- Half of a track pulley on a tank crawler. Two go back to back; four pulleys make a robot, so 240 pieces a year.
- Belt: T10, 50 wide, its back 5.42 mm outside the pitch line, of which 4 mm is tread that may wear away. The axle stands 85 mm above the floor.
- Two pulleys are driven by a 20 mm shaft with a 6 mm key, 50 long, standing 2.5 proud. The other two turn on bushes of 20 mm outside diameter with 26 mm flanges.
- Free width for a whole driven pulley: 57.5 mm.
- Worst torque on one pulley: 40 N m, when the clutch slips.
- Always wet, with grit, and no lubrication.

With the axle at 85 mm and the belt's back 5.42 outside the pitch line, the pitch radius is 79.6 mm: 50 teeth of 10 mm.

Acetal runs wet and gritty without corroding and cuts cleanly, so each half is turned from bar, milled on both faces and broached. At the key, 40 N m presses with 4,000 N on 44 x 2.5 mm, or 36 MPa, about half of what acetal bears.

One flange per half lets the teeth be milled from the open side. Each half is 28.5 wide with 26 of teeth, so a pair gives the belt 52. The flange is 161 in diameter and stands 4.5 mm off the floor, more than the tread.

Three clearance and three tapped M4 holes alternate on radius 46, so a half turned over fits its twin. The same 20 mm bore takes shaft or bush. Pockets leave an 8 mm web and six ribs.

CAD program (build123d, mm):

```python
"""Pulley half. Two of these, back to back, are a drive pulley or an idler."""

import math
from typing import NamedTuple
from build123d import *

UP = (0, 0, 1)
DOWN = (0, 0, -1)
PITCH = {3: 0.5, 4: 0.7, 5: 0.8, 6: 1, 8: 1.25, 10: 1.5, 12: 1.5, 20: 1.5}  # ISO coarse; M12 and M20 are fine, as on glands to EN 60423
CLEARANCE = {3: 3.4, 4: 4.5, 5: 5.5, 6: 6.6, 8: 9, 10: 11, 12: 13}


class Holes(NamedTuple):
    """Like holes: their mouths, the way in, the drill and its full-diameter depth."""

    points: list
    along: tuple
    d: float
    depth: float
    thread: int = 0
    thread_depth: float = 0
    sink: float = 0
    blind: bool = False
    reamed: bool = False


class Turned(NamedTuple):
    """A round piece along z from start: runs of (diameter, end) or (diameter, last diameter, end), and grooves (diameter, start, width)."""

    start: float
    outside: list
    inside: list = ()
    grooves: list = ()
    inner_grooves: list = ()
    edge: float = 0.5


class Belt(NamedTuple):
    """A timing belt on two like pulleys; back and land lie outside and inside its pitch line."""

    pitch: float
    width: float
    teeth: int
    pulley_teeth: int
    back: float
    land: float
    tooth: tuple  # tip, root, height

    @property
    def radius(self):
        return self.pulley_teeth * self.pitch / (2 * math.pi)

    @property
    def centres(self):
        return (self.teeth - self.pulley_teeth) * self.pitch / 2


def clear(m, depth, along, points):
    return Holes(points, along, CLEARANCE[m], depth)


def tapped(m, depth, along, points):
    return Holes(points, along, round(m - PITCH[m], 1), depth, m, depth)


def circle_of(count, radius, z, first=0):
    return [(radius * math.cos(a), radius * math.sin(a), z) for a in (math.radians(first + 360 * k / count) for k in range(count))]


TRACK = Belt(10, 50, 150, 50, 5.42, 1, (3.5, 5.3, 2.5))
PULLEY_D, PULLEY_HALF, PULLEY_BORE = 157.1, 28.5, 20
PULLEY_FLANGE_D, PULLEY_FLANGE_T = 161, 2.5  # the flanges stay off the floor until the 4 mm tread is gone
PULLEY_GAP, PULLEY_FLANK, PULLEY_TIP_R = 6.57, 25, 0.8  # the T10 tooth gap of ISO 17396: width at the rim, flank, tip radius
PULLEY_ROOT_R = 2.6  # its floor is round, under the belt's tooth
PULLEY_ROOT_AT = PULLEY_D / 2 - (PULLEY_GAP / 2 - PULLEY_ROOT_R / math.cos(math.radians(PULLEY_FLANK))) / math.tan(math.radians(PULLEY_FLANK))
PULLEY_HUB_R, PULLEY_RIM_R, PULLEY_SPOKE, PULLEY_WEB, PULLEY_POCKET_R, PULLEY_SCREW_R = 20, 70, 6, 8, 5.5, 46
PULLEY = Turned(0, [(PULLEY_D, PULLEY_HALF - PULLEY_FLANGE_T), (PULLEY_FLANGE_D, PULLEY_HALF)], [(PULLEY_BORE, PULLEY_HALF)])
KEY = 6
KEY_HUB = 2.8
PULLEY_HOLES = [clear(4, PULLEY_WEB, DOWN, circle_of(3, PULLEY_SCREW_R, PULLEY_WEB, 30)), tapped(4, PULLEY_WEB, DOWN, circle_of(3, PULLEY_SCREW_R, PULLEY_WEB, 90))]


def seats(holes, lift=0):
    """A place at each hole's mouth, with z pointing out of it."""
    out = -Vector(holes.along)
    return [Location(Plane(origin=Vector(point) + out * lift, z_dir=out)) for point in holes.points]


def drill(*groups):
    for holes in groups:
        r, wide = holes.d / 2, max(holes.sink, holes.thread, holes.d) / 2
        wall = [(wide, 0), (r, r - wide)] if holes.sink else [(wide, 0)]
        if holes.blind:
            wall += [(wide, -holes.thread_depth), (r, -holes.thread_depth), (r, -holes.depth), (0, -holes.depth - 0.6 * r)]
        else:
            wall += [(wall[-1][0], -holes.depth), (0, -holes.depth)]
        cutter = Solid.revolve(Face(Wire.make_polygon([(x, 0, z) for x, z in dict.fromkeys([(0, 0), *wall])])), 360, Axis.Z)
        with Locations(*seats(holes)):
            add(cutter, mode=Mode.SUBTRACT)


def contour(shape, inner=False):
    """(radius, z) along the outside or the bore of a round piece, with a chamfer on each square edge."""
    points, z = [], shape.start
    for run in shape.inside if inner else shape.outside:
        points += [point for point in ((run[0] / 2, z), (run[-2] / 2, run[-1])) if point not in points[-1:]]
        z = run[-1]
    metal = 1 if inner else -1
    ends = [(points[0][0] + 9 * metal, points[0][1]), *points, (points[-1][0] + 9 * metal, z)]
    line = []
    for before, (r, z), after in zip(ends, points, ends[2:]):
        blind_end = inner and after is ends[-1] and z < shape.outside[-1][-1]
        if before[1] == z and after[0] == r and (before[0] - r) * metal > 0.2:
            c = min(shape.edge, abs(before[0] - r) / 2)
            line += [(r + c * metal, z), (r, z + c)]
        elif after[1] == z and before[0] == r and (after[0] - r) * metal > 0.2 and not blind_end:
            c = min(shape.edge, abs(after[0] - r) / 2)
            line += [(r, z - c), (r + c * metal, z)]
        else:
            line.append((r, z))
    return line


def half_section(shape):
    outside = contour(shape)
    bore = contour(shape, inner=True) if shape.inside else [(0, shape.start)]
    if bore[-1][1] < outside[-1][1]:
        bore += [point for point in ((0, bore[-1][1]), (0, outside[-1][1])) if point != bore[-1]]
    with BuildSketch(Plane.XZ) as section:
        Polygon(*outside, *bore[::-1], align=None)
        for grooves, side in ((shape.grooves, Align.MIN), (shape.inner_grooves, Align.MAX)):
            for d, z, width in grooves:
                with Locations((d / 2, z)):
                    Rectangle(3, width, align=(side, Align.MIN), mode=Mode.SUBTRACT)
    return section.sketch


def hub_keyway(bore, width=KEY, depth=KEY_HUB):
    Box(bore / 2 + depth, width, 600, align=(Align.MIN, Align.CENTER, Align.CENTER), mode=Mode.SUBTRACT)


def pulley_pockets():
    with BuildSketch() as pockets:
        Circle(PULLEY_RIM_R)
        Circle(PULLEY_HUB_R, mode=Mode.SUBTRACT)
        with PolarLocations(0, 3, angular_range=180):
            Rectangle(PULLEY_D, PULLEY_SPOKE, mode=Mode.SUBTRACT)
        fillet(pockets.vertices(), PULLEY_POCKET_R)
    return pockets.sketch


def pulley_teeth():
    """The toothed rim, seen along the axle."""
    flank, rim = math.radians(PULLEY_FLANK), PULLEY_D / 2
    root, mouth = (PULLEY_ROOT_AT - PULLEY_ROOT_R * math.sin(flank), PULLEY_ROOT_R * math.cos(flank)), (rim, PULLEY_GAP / 2)
    with BuildSketch() as gap:
        with BuildLine():
            Polyline(root, mouth, (rim + 1, 0), (mouth[0], -mouth[1]), (root[0], -root[1]))
            ThreePointArc((root[0], -root[1]), (PULLEY_ROOT_AT - PULLEY_ROOT_R, 0), root)
        make_face()
    with BuildSketch() as teeth:
        Circle(rim)
        with PolarLocations(0, TRACK.pulley_teeth):
            add(gap.sketch, mode=Mode.SUBTRACT)
        fillet([v for v in teeth.vertices() if math.hypot(v.X, v.Y) > rim - 0.01], PULLEY_TIP_R)
    return teeth.sketch


with BuildPart() as half:
    revolve(half_section(PULLEY), Axis.Z)
    with BuildSketch():
        Circle(PULLEY_FLANGE_D / 2 + 1)
        add(pulley_teeth(), mode=Mode.SUBTRACT)
    extrude(amount=PULLEY_HALF - PULLEY_FLANGE_T, mode=Mode.SUBTRACT)
    extrude(Pos(0, 0, PULLEY_WEB) * pulley_pockets(), amount=PULLEY_HALF, dir=UP, mode=Mode.SUBTRACT)
    hub_keyway(PULLEY_BORE)
    drill(*PULLEY_HOLES)

result = half.part
```
